- Joins two castors and two side arms into the swinging front frame of a warehouse robot.
- Datum: floor under the robot's centre; x forward, y sideways, z up, in mm.
- Castors: swivels at x 380, y ±216. Top plates 82 × 114 at z 105, each with four 9 mm holes on 60 × 92, screwed from below.
- Arms: 12 thick, centred on y ±257, ending on the plane x 300 from z 45 to 92.
- The frame swings 3° each way about a cross axis at x 85, z 82.
- Two fixed 12 mm posts at x 352, y ±141 pass up through it; rubber rings 30 and 35 across on them stop the swing.
- A scanner tray fills y ±122 forward of x 335. The floor plate's top is at z 29.
- Either castor may carry 5.7 kN, its wheels 18 off the swivel.
- Indoor, dusty; 2,000 a year.

The beam needs a flat deck over each castor and an upright face for the arms. One bend in 10 mm S355 plate gives both, laser-cut and with no weld at the corner.

The worst load stands at x 398, 88 mm from the leg. On a deck 150 wide, that bends it to 5,700 × 88 / (150 × 10² / 6) = about 200 MPa, so S235 would leave little margin.

The inside bend of 18 ends at x 328, 11 short of the castor's plate. The middle is cut out over 248 mm for the tray, and a strip of the leg 35 high ties the two halves.

At 3° the leg's lower edge drops 12 mm, from z 45 to 33, still 4 above the floor plate. The slots for the posts are 25 × 17, since the posts shift lengthwise as the frame swings. The castor holes are tapped M8, so no nuts are needed on top.

The model, in build123d:

```python
"""Rocker beam."""

from build123d import *

SIDES = (-1, 1)  # left and right, or front and rear
UP = (0, 0, 1)


def corners(dx, dy, centre=(0, 0)):
    return [(centre[0] + a * dx, centre[1] + b * dy) for a in SIDES for b in SIDES]


CASTER_X = 380
CASTER_Y = 216
CASTER_H = 105
CASTER_HOLES = (30, 46)
PERCH_X = (300, 425)
PERCH_T = 10
PERCH_BEND = 18
ROCKER_Y, ROCKER_Z = 274, 45
LIMIT_POSTS = [(-352, s * 141) for s in SIDES]
LIMIT_SLOT = (25, 17)


def outline(points, plane=Plane.XY):
    """A sketch through (u, v) or (u, v, corner radius)."""
    flat = [p[:2] for p in points]
    clockwise = sum((b[0] - a[0]) * (b[1] + a[1]) for a, b in zip(flat, flat[1:] + flat[:1])) > 0
    with BuildSketch(plane) as sketch:
        Polygon(*(flat[::-1] if clockwise else flat), align=None)
        for u, v, r in (p for p in points if len(p) == 3):
            fillet(sketch.vertices().sort_by_distance((u, v, 0))[0], r)
    return sketch.sketch


def level(z):
    return Plane.XY.offset(z)


def rounds(spots, d, start, end, plane=Plane.XY, mode=Mode.ADD, taper=0):
    with BuildSketch(plane.offset(start)) as sketch:
        with Locations(*spots):
            Circle(d / 2)
    extrude(sketch.sketch, end - start, taper=taper, mode=mode)


def holes(spots, d, start, end, plane=Plane.XY):
    rounds(spots, d, start, end, plane, Mode.SUBTRACT)


def slab(w, h, start, end, spots=((0, 0),), r=0, plane=Plane.XY, mode=Mode.ADD):
    with BuildSketch(plane.offset(start)) as sketch:
        with Locations(*spots):
            RectangleRounded(w, h, r) if r else Rectangle(w, h)
    extrude(sketch.sketch, end - start, mode=mode)


def folded(path, t, r, plane):
    """The section of a bent sheet: path runs along one face, and the metal lies to its left."""
    ways = [(Vector(b) - Vector(a)).normalized() for a, b in zip(path, path[1:])]
    near, far = [], []
    for point, before, after in zip(path, ways[:1] + ways, ways + ways[-1:]):
        turn = before.cross(after).Z
        across = Vector(point) + Vector(UP).cross(before + after) * (t / (1 + before.dot(after)))
        radii = ((), ()) if abs(turn) < 1e-6 else ((r + t,), (r,)) if turn > 0 else ((r,), (r + t,))
        near.append((*point, *radii[0]))
        far.append((across.X, across.Y, *radii[1]))
    return outline(near + far[::-1], plane)


def perch(low):
    """The section of a leg with a caster deck folded from it."""
    leg = PERCH_X[0] + PERCH_T
    return folded([(leg, low), (leg, CASTER_H), (PERCH_X[1], CASTER_H)], PERCH_T, PERCH_BEND, Plane.XZ)


inner = LIMIT_POSTS[1][1] - 17
with BuildPart() as beam:
    extrude(perch(ROCKER_Z), ROCKER_Y, both=True)
    slab(2 * inner, 100, PERCH_X[0], PERCH_X[1], [(0, 130)], 6, Plane.YZ, Mode.SUBTRACT)
    fillet(beam.edges().filter_by(Axis.Z).group_by(Axis.X)[-1], 10)
    holes([spot for s in SIDES for spot in corners(*CASTER_HOLES, (CASTER_X, s * CASTER_Y))], 8, CASTER_H, CASTER_H + PERCH_T)
    with BuildSketch(level(CASTER_H)):
        with Locations(*[(-x, y) for x, y in LIMIT_POSTS]):
            SlotOverall(*LIMIT_SLOT)
    extrude(amount=PERCH_T, mode=Mode.SUBTRACT)

result = beam.part
```
